Please design the bar that closes the rear of a filter press's base frame, between two side bars 222 mm apart. Datum: mid-length, rear face, underside; x to the right seen from the front.

- Frame: 50 mm high, bars 15 mm thick. Each side bar has two M4 clearance holes at heights 19 and 43 mm and a 6 mm locating hole, 10 mm deep, at 31 mm, all 7.5 mm from the rear face.
- Deck on top: M3 holes at x ±42.
- Rubber feet below: M4 screws at x ±95.
- Electrics chassis on the rear face: M3 screws at x -90, 0 and 90, height 40 mm. They also bond the frame to protective earth.
- Two 4 mm air hoses and three cables, up to 4.6 mm thick, cross it at x -70, height 20 mm.

During clamping the rails may load it through the deck with up to 175 N at each of x ±63. Spills are possible. Quantity: 40 a year.

Four things meet at this bar: the side bars, the deck, the chassis and two feet. A 222 mm length of 15 x 50 mm flat bar in 6061-T6 has a face for each, so it is only sawn, drilled, chamfered and tapped in a jig. It stays bare, because an anodised skin would insulate the threads that earth the frame. Spills of water or ethanol do not harm bare 6061.

Each end has a pressed 6 mm dowel between two M4 threads. The dowel sets the height and the screws pull the joint shut. The threads for feet and side bars are 11 mm deep; those for deck and chassis are M3, 7.5 mm deep.

Hoses and cables pass through one 20 mm hole. It is the weakest section, but the rails bring only 175 N x 48 mm = 8,400 N mm. Over about 4,700 mm³ left at the hole, that is less than 2 MPa. The hole keeps 10 mm of metal below it and 20 mm above. Sharp edges could chafe the hoses and cables, so both have a 1 mm chamfer, which takes 1 mm of that metal at the faces only.

The model, in CadQuery:

```python
"""Rear rim."""

import cadquery as cq

PITCH = {3: 0.5, 4: 0.7}
HALF = 126
FOOT_H = 16
RIM_H = 50
RIM_T = 15
INNER = HALF - RIM_T
RIM_FEET = [(95, 0), (-95, 0)]
CORNER_DOWEL, CORNER_SCREWS = 47, (35, 59)  # heights of the frame's joints
DUCT_Z = 36
DUCT_D = 20
DUCT_CHAMFER = 1
REAR_DUCT_X = -70
MID_Z = FOOT_H + RIM_H / 2  # height of the rim's centre, the part's origin
CHASSIS_SCREWS = [(x, 56 - MID_Z) for x in (-90, 0, 90)]
DECK_SCREWS = [(42, 0), (-42, 0)]


def core(m):
    return round((m - PITCH[m]) * 20) / 20


def tap(body, face, points, m, depth):
    """A blind thread over its deeper core hole."""
    return (
        body.faces(face).workplane(origin=(0, 0, 0))
        .pushPoints(points)
        .cboreHole(core(m), m, depth, depth + 3 * PITCH[m])
    )


rim = cq.Workplane("XY").box(2 * INNER, RIM_T, RIM_H)

rim = tap(rim, ">Z", DECK_SCREWS, 3, 7.5)
rim = tap(rim, ">Y", CHASSIS_SCREWS, 3, 7.5)
rim = tap(rim, "<Z", RIM_FEET, 4, 11)

# corner joints: two screws and a dowel in each end
for end in ("<X", ">X"):
    rim = tap(rim, end, [(0, z - MID_Z) for z in CORNER_SCREWS], 4, 11)
    rim = (
        rim.faces(end).workplane(origin=(0, 0, 0))
        .pushPoints([(0, CORNER_DOWEL - MID_Z)])
        .hole(5.98, 12)
    )

# way through for hoses and cables
rim = (
    rim.faces("<Y").workplane(origin=(0, 0, 0))
    .pushPoints([(REAR_DUCT_X, DUCT_Z - MID_Z)])
    .hole(DUCT_D)
)
# sharp edges would chafe them
duct = cq.NearestToPointSelector((REAR_DUCT_X, 0, DUCT_Z - MID_Z))
rim = rim.faces(duct).edges("%CIRCLE").chamfer(DUCT_CHAMFER)

result = rim
```
